Front half of a toy robot's head. A rear shell closes it on an upright seam.
- Datum: head's middle on the seam; x sideways, z up, y back. Sizes in mm.
- Rear shell's 2.6 screws at (±36.5, −3), in tubes that end at y 1, and (±23, −22), at y −14. The upper two also hold the ears' tongues, 8 high and 2 thick; an ear may be pulled with 70 N.
- Neck: 21 across between two flanges, through the bottom. Its two keys, 4 wide and reaching x ±12.6, stop the head turning.
- Circuit board: front face at y −15.6, 2.2 screws at (±13, 3); it takes a child's hard press from above.
- Eye lamps: 5 across, at (±23.8, 2). Infrared receiver at (0, 5.2), y −34.
- Microphone sleeve: 8 across, 4 long, at (0, −25.1), needing a sound opening.
- Visor tabs, 8.4 wide: 1.4 high at z 14, 1.8 high at z −1.3.
- Boom: two 2.6 pegs, aslant through the cheek at (23.9, −28.9) and (31.8, −28.6).
- Push button (the crest) in the crown, up to 53 wide, its foot at z 18.6; it goes down 1.5 and is kept in by the shell.
- 100,000 a year.

Everything inside is reached from the seam, so the shell is drawn fore and aft: one ABS injection moulding with 2 mm walls. The rear shell meets it on a 1.2 mm lip.

Screw bosses are 5.5 mm across and stand at the heights the rear shell's screws need. The upper pair end 1 mm short of the seam, where the ears' tongues pass, so each screw goes through a tongue and holds the ear against its 70 N.

The board sits on two posts, each with an upright rib 12 mm tall that bears a hard press from above. The eye wells end in 5.1 mm holes that hold the lamps. The mouth is a recess with teeth; the sound opening lies in its floor, and the microphone's sleeve presses in behind. A solid nose, or teeth that stood 2.4 mm off the mouth's floor, would be 3.8 mm thick on a 2 mm shell and show sink marks. So the nose is hollowed from behind to a 2 mm skin, and the teeth stand only 0.6 mm off the floor, 2 to 2.2 mm thick with it. The nose's lower edge keeps 2.2 mm and may still sink faintly: a deeper hollow there would thin the face just below it.

Slots 0.2 mm larger than the tabs locate the visor, and slanted ones take the boom's pegs. The crown's window is open toward the seam for the button, and its rim keeps the flange inside.

CAD program (FreeCAD, mm):

```python
"""Face shell."""

import math
import FreeCAD as App
import Part
from FreeCAD import Vector

WALL = 2
DRAFT, PIN_DRAFT = 0.8, 0.6
FIT = 0.15  # between mouldings that lie on one another
LIP = 1.2  # height of the step that locates two shells
SEAM_LEAD = 3  # a shell's widest line lies this far beyond its seam, which gives the rim its draft
PILOT = 2.1
BOSS = 5.5
SMALL_PILOT = 1.7
SMALL_BOSS = 4.6
HEAD_FULLNESS = 2.3
HEAD_ROWS = ((-40.9, 4, 4), (-39.8, 19, 18.5), (-38.3, 28, 27), (-35.6, 34.5, 32), (-29, 40.2, 35.4), (-19, 44.1, 37.8), (-5, 45.6, 39),
             (8, 44.8, 38.2), (19, 41, 34.5), (29, 33, 27), (35, 24, 19.5), (38.5, 12.5, 10), (39.3, 4, 3.5))
EYE_X, EYE_Z, EYE_W, EYE_H, EYE_FLOOR = 23.8, 2, 8.4, 12, -26.4
NOSE_AT, NOSE_SIZE = (0, -36.4, -6.8), (9, 4.4, 4.6)
NOSE_HOLLOW, NOSE_TILT = (6.5, 2.4, 2.4), 50  # leaves a skin of 2; it is round about x, so the tilt doesn't change its shape
MOUTH = [(0, -19.6, 40), (11.7, -18.4, 1.1), (9.6, -24.6, 6), (4, -28.8, 8)]
TEETH = [(9.7, -17.6), (8.2, -22.4, 1), (0, -23.2, 40)]
MOUTH_FLOOR, TEETH_FRONT, MOUTH_DRAFT = -33, -33.6, 8  # low teeth, which don't sink
MIC_Z, MIC_Y, MOUTH_PORT = -25.1, -31.4, [(3.1, -23.8), (2.4, -26.2, 0.6)]
SLEEVE_D, SLEEVE_H = 8, 4.2
RECEIVER_Z = 5.2
RECEIVER_PORT = (5.2, 2.8)
EAR_SCREW, JAW_SCREW, JAW_SCREW_Y = (36.5, -3), (23, -22), -14
HEAD_BOARD_Y, HEAD_BOARD_T, HEAD_BOARD_SCREW = -14, 1.6, (13, 3)
VISOR_TABS = [(0, 14, 8.4, 1.4), (0, -1.3, 8.4, 1.8)]  # x, z, width, height
CREST_PLAN = [(7.2, -33.9, 1), (9.6, -29.2), (18.6, -27, 2), (26.2, -13, 3), (26.6, -0.3)]  # (x, y)
CREST_FOOT = 18.6
CREST_TRAVEL = 1.5
EAR_TONGUE = 8  # height of the tongue that a head screw passes through
BOOM_DIR = Vector(0.68, -0.62, -0.39).normalize()  # stands square on the cheek
BOOM_PEGS, BOOM_PEG_D = [(23.9, -28.6, -28.9), (31.8, -21.7, -28.6)], 2.6  # where they pass the middle of the cheek's wall
SPIGOT_R = 10.5
NECK_KEY = [(9.5, 54), (12.6, 54), (12.6, 57.5), (9.5, 57.5)]  # (x, z); z counts from the torso's datum, 95 below the head's
PLAY = 0.2  # in running fits
RIB = 1.2


def whole(half):
    """A symmetric outline, or set of corners, from its +x side."""
    return [*half, *((-p[0], *p[1:]) for p in reversed(half) if p[0])]


def rectangle(u, v, width, height, radius=0):
    return [(u + i * width / 2, v + j * height / 2, radius) for i, j in ((1, -1), (1, 1), (-1, 1), (-1, -1))]


def polar(radius, angle, about=(0, 0)):
    return about[0] + radius * math.cos(math.radians(angle)), about[1] + radius * math.sin(math.radians(angle))


def bearing(a, b):
    return math.degrees(math.atan2(b[1] - a[1], b[0] - a[0]))


def swung(point, angle):
    """An (x, z) point turned about Y."""
    return polar(math.hypot(*point), bearing((0, 0), point) - angle)


def profile(outline, inset=0):
    """The wire along an outline, with every side moved inward by inset."""
    corners = [Vector(p[0], p[1], 0) for p in outline]
    sense = math.copysign(1, sum(a.cross(b).z for a, b in zip(corners, corners[1:] + corners[:1])))
    turns = []
    for k, corner in enumerate(corners):
        come = (corner - corners[k - 1]).normalize()
        go = (corners[(k + 1) % len(corners)] - corner).normalize()
        tip = corner + Vector(0, 0, sense).cross(come + go) * (inset / (1 + come.dot(go)))
        radius = outline[k][2] if len(outline[k]) > 2 else 0
        radius = radius and max(radius - inset * sense * math.copysign(1, come.cross(go).z), 0.1)
        half = come.getAngle(go) / 2
        reach = radius * math.tan(half)
        middle = tip + (go - come).normalize() * (radius / math.cos(half) - radius)
        turns.append((tip - come * reach, middle, tip + go * reach, radius))
    edges = []
    for k, (start, middle, end, radius) in enumerate(turns):
        edges.append(Part.LineSegment(turns[k - 1][2], start).toShape())
        if radius:
            edges.append(Part.Arc(start, middle, end).toShape())
    return Part.Wire(edges)


def across(y):
    """The sketch plane at y: its x is X, its y is Z, and it faces the front."""
    return App.Placement(Vector(0, y, 0), App.Rotation(Vector(1, 0, 0), 90))


def level(z):
    return App.Placement(Vector(0, 0, z), App.Rotation())


def tapered(outline, planes, length, draft, inset):
    lean = abs(length) * math.tan(math.radians(draft))
    wires = []
    for k, plane in enumerate(planes):
        wire = profile(outline, inset + k * lean)
        wire.Placement = plane
        wires.append(wire)
    return Part.makeLoft(wires, True, True)


def pad(outline, y0, y1, draft=DRAFT, inset=0):
    """An (x, z) outline drawn along Y; it narrows toward y1."""
    return tapered(outline, (across(y0), across(y1)), y1 - y0, draft, inset)


def rise(outline, z0, z1, draft=DRAFT, inset=0):
    """An (x, y) outline drawn along Z; it narrows toward z1."""
    return tapered(outline, (level(z0), level(z1)), z1 - z0, draft, inset)


def rod(start, end, d, draft=0.0):
    """A round post or hole, d across at start; it narrows toward end."""
    way = Vector(*end) - Vector(*start)
    lean = way.Length * math.tan(math.radians(draft))
    if draft:
        return Part.makeCone(d / 2, d / 2 - lean, way.Length, Vector(*start), way)
    return Part.makeCylinder(d / 2, way.Length, Vector(*start), way)


def post(at, y0, y1, d, draft=0.0):
    """A post along Y at (x, z)."""
    return rod((at[0], y0, at[1]), (at[0], y1, at[1]), d, draft)


def pilot(at, mouth, floor, d, draft=0.0):
    """A hole along Y with a lead-in."""
    lead_in = post(at, mouth, mouth + math.copysign(0.4, floor - mouth), d + 0.6, 45)
    return post(at, mouth, floor, d, draft).fuse(lead_in).removeSplitter()


def screw_hole(at, mouth, floor, d):
    """A cored hole for a tapping screw, d across where the screw grips."""
    return pilot(at, mouth, floor, d + 0.06, PIN_DRAFT)


def stations(rows, count):
    """(z, half width, depth) and their slopes at even steps on a fair curve through the rows."""
    curve = Part.BSplineCurve()
    curve.interpolate([Vector(*row) for row in rows])
    length = curve.length()
    steps = [curve.parameterAtDistance(length * k / (count - 1), curve.FirstParameter) for k in range(count)]
    return [(curve.value(u), curve.tangent(u)[0]) for u in steps]


def grown(station, grow):
    """A station moved square to the surface."""
    (z, width, depth), (up, wider, deeper) = station
    slope = (wider + deeper) / 2
    drop = grow * slope / math.hypot(up, slope)
    return z - drop, width + (grow * math.hypot(up, wider) - drop * wider) / up, depth + (grow * math.hypot(up, deeper) - drop * deeper) / up


def hoop(z, width, front, back, fullness, count=28):
    """A level section: fullness 2 is an ellipse, 3 is nearly a rounded box."""
    points = []
    for k in range(count):
        s, c = math.sin(2 * math.pi * k / count), math.cos(2 * math.pi * k / count)
        r = (abs(s) ** fullness + abs(c) ** fullness) ** (-1 / fullness)
        points.append(Vector(width * r * s, (back - front) / 2 + (back + front) / 2 * r * c, z))
    curve = Part.BSplineCurve()
    curve.interpolate(Points=points, PeriodicFlag=True, Parameters=[float(k) for k in range(count + 1)])
    return Part.Wire([curve.toShape()])


def shell_body(levels, fullness):
    hoops = [hoop(z, width, depth, depth + 2 * SEAM_LEAD, fullness) for z, width, depth in levels]
    return Part.makeLoft(hoops, True, False, False, 8)


def head_body(grow=0.0):
    return shell_body([grown(s, grow) for s in stations(HEAD_ROWS, 24)], HEAD_FULLNESS)


def seam_step(body, height):
    """A body's outline on the seam, drawn toward the back."""
    corners = [Vector(x, 0, z) for x, z in ((-150, -150), (150, -150), (150, 150), (-150, 150), (-150, -150))]
    seam = Part.Face(Part.makePolygon(corners))
    return body.common(seam).Faces[0].extrude(Vector(0, height, 0))


def ellipsoid(x, y, z):
    matrix = App.Matrix()
    matrix.scale(x, y, z)
    return Part.makeSphere(1).rotated(Vector(0, 0, 0), Vector(0, 0, 1), 90).transformGeometry(matrix)


def head_notches():
    """What both head shells leave open on the seam: the neck with its keys, and the ears' tongues."""
    notches = []
    for side in (1, -1):
        notches.append(pad(rectangle(side * 11, -39, 2 * (NECK_KEY[1][0] + FIT - 11), 8), -WALL - FIT, WALL + FIT, 0))
        notches.append(pad(rectangle(side * 45.5, EAR_SCREW[1], 7, EAR_TONGUE + 2 * FIT), -1.2, 1.5, 0))
    return rod((0, 0, -45), (0, 0, -35), 2 * (SPIGOT_R + FIT)).multiFuse(notches).removeSplitter()


def crest_outline():
    """The room that the crest takes, open toward the seam."""
    return rise(whole([*CREST_PLAN[:-1], (CREST_PLAN[-1][0] + 0.1, 3)]), CREST_FOOT - CREST_TRAVEL - FIT, 50, 0, -0.25)


def crest_window():
    return crest_outline().cut(head_body(-WALL - 0.6))


def eye_outline(side):
    return rectangle(side * EYE_X, EYE_Z, EYE_W, EYE_H, 2)


def boom_windows():
    """The openings for the boom's pegs, which stand aslant in them."""
    slant = BOOM_DIR
    length = WALL * math.hypot(slant.x, slant.z) + BOOM_PEG_D * abs(slant.y) + 2 * PLAY
    windows = []
    for x, y, z in BOOM_PEGS:
        corners = [swung(corner[:2], -bearing((0, 0), (slant.x, slant.z))) for corner in rectangle(0, 0, length, BOOM_PEG_D + FIT)]
        windows.append(pad([(x + u, z + v, 0.8) for u, v in corners], y + 5, y - 5, PIN_DRAFT, -0.08))
    return windows[0].multiFuse(windows[1:])


posts, holes = [], []
for x, z in whole([EAR_SCREW]):
    posts.append(post((x, z), -1, -32, BOSS, -0.5))
    posts.append(pad(rectangle(x * 1.15, z, 8, 1.2), -2, -30, -0.5))
    holes.append(screw_hole((x, z), -1, -18.4, PILOT))
for at in whole([JAW_SCREW]):
    posts.append(post(at, JAW_SCREW_Y, -38, BOSS, -0.5))
    holes.append(screw_hole(at, JAW_SCREW_Y, -28, PILOT))
for at in whole([HEAD_BOARD_SCREW]):
    posts.append(post(at, HEAD_BOARD_Y - HEAD_BOARD_T, -40, SMALL_BOSS, -0.5))
    posts.append(pad(rectangle(*at, RIB, 12), HEAD_BOARD_Y - HEAD_BOARD_T - 0.5, -40, -0.5))  # bears a hard press on the crest
    holes.append(screw_hole(at, HEAD_BOARD_Y - HEAD_BOARD_T, -31, SMALL_PILOT))
for side in (1, -1):
    posts.append(pad(eye_outline(side), EYE_FLOOR, -40, -DRAFT, -1.2))
posts.append(pad(whole(MOUTH), MOUTH_FLOOR + 1.4, -42, -MOUTH_DRAFT, -0.8))
posts.append(post((0, MIC_Z), MIC_Y + SLEEVE_H, -38, SLEEVE_D + 2.4, -DRAFT))
holes.append(pilot((0, MIC_Z), MIC_Y + SLEEVE_H, MIC_Y, SLEEVE_D + 0.04, PIN_DRAFT))
fittings = posts[0].multiFuse(posts[1:]).removeSplitter()
for hole in holes:
    fittings = fittings.cut(hole)

nose_hollow = ellipsoid(*NOSE_HOLLOW).rotated(Vector(0, 0, 0), Vector(1, 0, 0), -NOSE_TILT).translated(Vector(*NOSE_AT))
room = head_body(-WALL).fuse(nose_hollow).cut(fittings)

mouth = pad(whole(MOUTH), MOUTH_FLOOR, -42, -MOUTH_DRAFT, 0.4)
mouth = mouth.cut(pad(whole(TEETH), MOUTH_FLOOR, TEETH_FRONT, MOUTH_DRAFT, -0.3))

openings = []
for side in (1, -1):
    openings.append(pad(eye_outline(side), EYE_FLOOR - 1.5, -42, -DRAFT, 0.1))
    openings.append(post((side * EYE_X, EYE_Z), EYE_FLOOR + 1, -30, 5.1))  # takes a 5 mm lamp
    openings.append(post((side * EYE_X, EYE_Z), EYE_FLOOR + 0.1, EYE_FLOOR - 0.4, 5.9, 45))
for x, z, width, height in VISOR_TABS:
    openings.append(pad(rectangle(x, z, width + 0.2, height + 0.2), -20, -42, 0))
openings.append(pad(rectangle(0, RECEIVER_Z, *RECEIVER_PORT), -30, -42, 0))
openings.append(pad(whole(MOUTH_PORT), MIC_Y + 1, -42))
openings = openings[0].multiFuse(openings[1:]).removeSplitter()

face = head_body().common(Part.makeBox(200, 60, 300, Vector(-100, -60, -150)))
face = face.fuse(seam_step(head_body(-1.05), LIP))
face = face.fuse(ellipsoid(*NOSE_SIZE).translated(Vector(*NOSE_AT)))
for cutter in (room, mouth, openings, boom_windows(), head_notches(), crest_window()):
    face = face.cut(cutter)

result = face.removeSplitter()
Part.show(result)
```
